Design the gun's body, 20,000 a year. Datum: needle axis, x back from the nose face, z up, mm. It holds paint at 248 bar (proof 372) and must earth its neighbours.

- Nose: M12x1 tail, 12.2 deep; 12/18 sealing ring on the face.
- Inside: 10.2 spring and 10.7 flange, to x 39; 7 mm packing, then a 6.75 washer, x 41.5 to 45.5, thrust rearward; 5 mm needle tail leaves behind. A cap, 28 high and 15 long, moves 2.2 back from x 54.3.
- Push pins: 2.5, at y ±10.5, z 0, x 21.7 to 57.5.
- Trigger: 4.9 pin at x 23, z 10; cheeks 18.6 apart, two 0.2 shims, reaching x 29.
- Lock pin: 2.5, tip at x 18.7, z −13.9, pointing back and 8° up; stop it after 0.6, 560 N. Unlocking swings it down about x 8.3, z −15.4.
- Handle: M16x1.5, axis through x 24.3, 17° back from vertical; rim 42.5 down it. Seal seat 24 above the rim, then a 7 mm filter spigot, 6 long. The 22 mm collar needs 1 mm spare travel.

Keep it light; it hangs on a bucket rim. Keep the hand off the cap.

Pressure, a hook and low weight in one piece point to a 6061-T6 drop forging, parted in its middle plane with 3° of draft, then bored and anodised. The gasket face, socket thread and pivot hole stay bare to carry the earth.

The nose is milled to 18 mm, which leaves 0.1 mm a side beyond the shims. Round its 12.6 mm mouth the proof hoop stress is about 110 MPa. The thinnest wall round the paint, 2 mm under the pivot hole, needs the proof test.

From the front, an 11 mm chamber runs to x = 40, then a 7 mm packing bore to a shoulder at 45.5 and a 5.2 mm hole to the rear. The pins slide in 2.6 mm holes 23.5 mm long.

The lock's seat is milled square to its pin, so the load doesn't push the pin aside. A recess 1 mm deep in the socket's rim gives the collar its spare travel. The 8.5 mm hook opens forward, and a spur under the cap shields the hand.

The part in CadQuery (millimetres):

```python
"""Body."""

from math import cos, radians, sin, tan
import cadquery as cq

NOSE_THREAD = (12, 1)
SOCKET_THREAD = (16, 1.5)
REAM_SHORT = 0.6  # a reamer stops so far off the floor
BODY_L, NOSE_W, STEP_X, BODY_DRAFT, STOCK = 54, 18, 30.5, 3, 1.2
HOOK_T, HOOK_AT, HOOK_R, HOOK_BACK, THROAT_AT, THROAT_R = 8.5, (15, 26.2), 18.8, 44, (13.2, 25.6), 12
SPUR_Z, FLANK_CUTTER, FLANK_Z = -16.5, 12, -11
SPOT_D, SPOT_L, SPOT_DROP = 8, 2, 2.4  # the seat for the lock's stop pin, milled square to the pin
RAKE, SOCKET_X, SOCKET_DROP, SOCKET_D = 17, 24.3, 42.5, 24
SPUR = [(33, 10.5, -36, 8), (40, 11.8, -34.5, 8), (45.5, 11.3, -30.5, 5), (50, 10.5, -27, 2), (56, 9.8, -24.8, 1.3), (61, 8.6, -23.2, 1.3), (64.6, 6.2, -22.3, 1.3),
        (66.2, 3, -21.7, 1.3)]  # sections: x, half width, underside, edge radius
SOCKET = [(-35, 8, 65, 5), (-28, 10.2, 62, 6), (-20, 12.2, 55, 6), (-10.5, 13.4, 47, 6.5), (-5, 11.6, 62, 10)]  # sections: place, radius, half wedge angle, nose radius
NOSE_TAP, CHAMBER_D, CHAMBER_L, GLAND_D, GLAND_L, TAIL_BORE = 14, 11, 40, 7, 45.5, 5.2
NOSE_MOUTH, SOCKET_MOUTH = (12.6, 1.5), (16.6, 3.5)  # counterbores that start the threads and take their run-outs
COLLAR_ROOM = (22.3, 1)  # a recess in the rim: the handle bears on its seal alone, and can be screwed so much further in
SOCKET_TAP, SOCKET_L, FILTER_D, FILTER_SEAT, FEED_D = 21.7, 24, 7, 6, 5
PIVOT = (23, 10)
PIVOT_HOLE = 5
PIN_Y = 10.5
PIN_HOLE = 2.6
LOCK = (8.3, -15.4)
LOCK_TILT = 8
STOP_REACH = 10.5
STOP_GAP = 0.6
FILTER_FLOOR = SOCKET_L + FILTER_SEAT + 1
NEEDLE_AXIS = cq.Location(cq.Plane.named("YZ"))
RAKED = cq.Location((SOCKET_X, 0, 0), (0, 1, 0), 180 - RAKE) * cq.Location((0, 0, SOCKET_DROP))  # z runs down the handle, x forward
SPOT = cq.Location((LOCK[0], 0, LOCK[1]), (0, 1, 0), -LOCK_TILT) * cq.Location((STOP_REACH + STOP_GAP, 0, 0))  # x runs along the stop pin


def core_d(thread):
    return round(thread[0] - thread[1], 1)


def outline(plane, rows):
    """A flat closed wire from corners (u, v) or (u, v, radius)."""
    face = cq.Face.makeFromWires(cq.Wire.makePolygon([cq.Vector(row[0], row[1]) for row in rows], close=True))
    for u, v, *radius in rows:
        if radius:
            corner = min(face.Vertices(), key=lambda p: (p.Center() - cq.Vector(u, v)).Length)
            face = face.fillet2D(radius[0], [corner])
    return face.outerWire().moved(cq.Location(plane))


def on_circle(center, r, angle):
    return center[0] + r * cos(radians(angle)), center[1] + r * sin(radians(angle))


def drafted(wire, width, edge):
    """A side outline forged to a width, with draft from the parting and round edges."""
    height = width / 2
    top = wire.offset2D(-height * tan(radians(BODY_DRAFT)), "intersection")[0].moved(cq.Location((0, 0, height)))
    half = cq.Workplane(obj=cq.Solid.makeLoft([wire, top], True)).faces(">Z").edges().fillet(edge)
    return half.mirror("XY", union=True).rotate((0, 0, 0), (1, 0, 0), 90)


def egg(s, r, angle, nose):
    """A section of the handle socket: round behind, drawn out to a blunt wedge in front."""
    sine, cosine = sin(radians(angle)), cos(radians(angle))
    x, y = r * sine, r * cosine
    center = (r - nose) / sine
    return (
        cq.Workplane("XY", origin=(0, 0, s))
        .moveTo(x, y)
        .threePointArc((-r, 0), (x, -y))
        .lineTo(center + nose * sine, -nose * cosine)
        .threePointArc((center + nose, 0), (center + nose * sine, nose * cosine))
        .close()
        .val()
    )


def spur_section(x, half_width, bottom, edge):
    fall = half_width * tan(radians(BODY_DRAFT))
    half = [(0, SPUR_Z), (half_width, SPUR_Z - fall, 1), (half_width, bottom + fall, edge), (0, bottom)]
    return outline(cq.Plane.named("YZ", (x, 0, 0)), half + [(-y, *rest) for y, *rest in half[2:0:-1]])


def diamond(x, ridge, top, bottom, lower_slope, edge):
    """The section of the body's rear block: a ridge on each side for the push pins."""
    half = [(ridge - top * 0.68, top), (ridge, 0, edge), (ridge + bottom * lower_slope, bottom)]
    rows = [(0, top + 0.6), *half, (0, bottom - 0.6), *[(-y, *rest) for y, *rest in half[::-1]]]
    return outline(cq.Plane.named("YZ", (x, 0, 0)), rows)


def hook_outline():
    back = on_circle(HOOK_AT, HOOK_R, HOOK_BACK)
    throat = on_circle(THROAT_AT, THROAT_R, -80)
    tail_x = BODY_L + STOCK - 0.3
    tail_z = back[1] - (tail_x - back[0]) / tan(radians(HOOK_BACK))
    wire = (
        cq.Workplane("XY")
        .moveTo(*back)
        .threePointArc(on_circle(HOOK_AT, HOOK_R, (HOOK_BACK + 170) / 2), on_circle(HOOK_AT, HOOK_R, 170))
        .lineTo(*on_circle(THROAT_AT, THROAT_R, 166))
        .threePointArc(on_circle(THROAT_AT, THROAT_R, 43), throat)
        .lineTo(throat[0], 5)
        .lineTo(tail_x, 5)
        .lineTo(tail_x, tail_z)
        .close()
        .val()
    )
    face = cq.Face.makeFromWires(wire)
    return face.fillet2D(1.8, sorted(face.Vertices(), key=lambda p: p.X)[:2]).outerWire()


def forging():
    """The body as forged, with stock on nose, flanks, rear face and socket rim."""
    side = cq.Plane.named("XY")
    nose = outline(side, [(-STOCK - 0.8, -11.3, 3.4), (STEP_X + 0.3, -11.3, 3.4), (STEP_X + 0.3, 16, 5), (19, 16, 6), (11, 11.8, 10), (-STOCK - 0.8, 11.5, 3.4)])

    ends = [(BODY_L + STOCK, 0), (BODY_L + STOCK - 0.8, 16), (STEP_X - 0.5, 16), (STEP_X - 1.5, 0)]
    block = cq.Workplane(
        obj=cq.Solid.makeLoft([diamond(STEP_X - 2, 15.3, 19, -19, 0.45, 2), diamond(BODY_L + 2, 13.4, 11.3, -19, 0.45, 2)])
    ).intersect(
        cq.Workplane("XY").polyline(ends + [(x, -y) for x, y in ends[2:0:-1]]).close().extrude(20, both=True)
    )

    spur = cq.Solid.makeLoft([spur_section(*row) for row in SPUR])

    rim = (
        cq.Workplane("XZ")
        .polyline([(0, -9), (SOCKET_D / 2 + 0.35, -9), (SOCKET_D / 2, STOCK - 0.5), (SOCKET_D / 2 - 1, STOCK), (0.05, STOCK + 0.6), (0, STOCK + 0.6)])
        .close()
        .revolve(360, (0, 0, 0), (0, 1, 0))
    )
    socket = (
        cq.Workplane(obj=cq.Solid.makeLoft([egg(*row) for row in SOCKET[:-1]]))
        .union(cq.Workplane(obj=cq.Solid.makeLoft([egg(*row) for row in SOCKET[-2:]])))
        .union(rim)
    )
    socket = cq.Workplane(obj=socket.val().moved(RAKED))

    gusset = outline(side, [(11, -8), (11, -10.5), (17.5, -11.5, 4), (18.2, -17), (23, -17), (23, -8)])

    # round the seam where the socket runs into the block
    own_edges = cq.Compound.makeCompound(block.edges().vals() + socket.edges().vals())
    body = (
        block.union(socket)
        .edges()
        .filter(lambda e: own_edges.distance(cq.Vertex.makeVertex(*e.positionAt(0.5).toTuple())) > 1e-3)
        .fillet(2.5)
    )
    limbs = [drafted(hook_outline(), HOOK_T, 1.2).val(), drafted(nose, NOSE_W + 1.8, 2.6).val(), drafted(gusset, 6, 1).val(), spur]
    return body.union(cq.Workplane("XY").newObject(limbs))


body = (
    forging()
    .cut(cq.Workplane("XY").box(20, 40, 30).translate((-10, 0, 0)))
    .cut(cq.Workplane("XY").box(20, 40, 40).translate((BODY_L + 10, 0, SPUR_Z + 20.5)))
)
body = body.cut(
    cq.Workplane("YZ")
    .pushPoints([(side * (NOSE_W + FLANK_CUTTER) / 2, FLANK_Z + 20) for side in (-1, 1)])
    .slot2D(40 + FLANK_CUTTER, FLANK_CUTTER, 90)
    .extrude(STEP_X)
)
body = body.cut(
    cq.Workplane(cq.Plane(SPOT * NEEDLE_AXIS))
    .center(0, -SPOT_DROP - SPOT_L / 2)
    .slot2D(SPOT_L + SPOT_D, SPOT_D, 90)
    .extrude(-STOP_REACH)
)
for d, depth in NOSE_MOUTH, (NOSE_THREAD[0], NOSE_TAP), (CHAMBER_D, CHAMBER_L), (GLAND_D, GLAND_L - REAM_SHORT), (GLAND_D - 0.2, GLAND_L), (TAIL_BORE, BODY_L):
    body = body.cut(cq.Workplane("YZ").circle(d / 2).extrude(depth))
body = body.cut(
    cq.Workplane("YZ", origin=(STEP_X, 0, 0)).pushPoints([(-PIN_Y, 0), (PIN_Y, 0)]).circle(PIN_HOLE / 2).extrude(BODY_L - STEP_X)
)
body = body.cut(cq.Workplane("XZ").center(*PIVOT).circle(PIVOT_HOLE / 2).extrude(NOSE_W, both=True))
body = body.cut(cq.Workplane(cq.Plane(RAKED)).circle(15).extrude(5))
for d, depth in COLLAR_ROOM, SOCKET_MOUTH, (SOCKET_THREAD[0], SOCKET_TAP), (core_d(SOCKET_THREAD), SOCKET_L), (FILTER_D, FILTER_FLOOR - REAM_SHORT), (FILTER_D - 0.2, FILTER_FLOOR), (FEED_D, SOCKET_DROP):
    body = body.cut(cq.Workplane(cq.Plane(RAKED)).circle(d / 2).extrude(-depth))

result = body
```
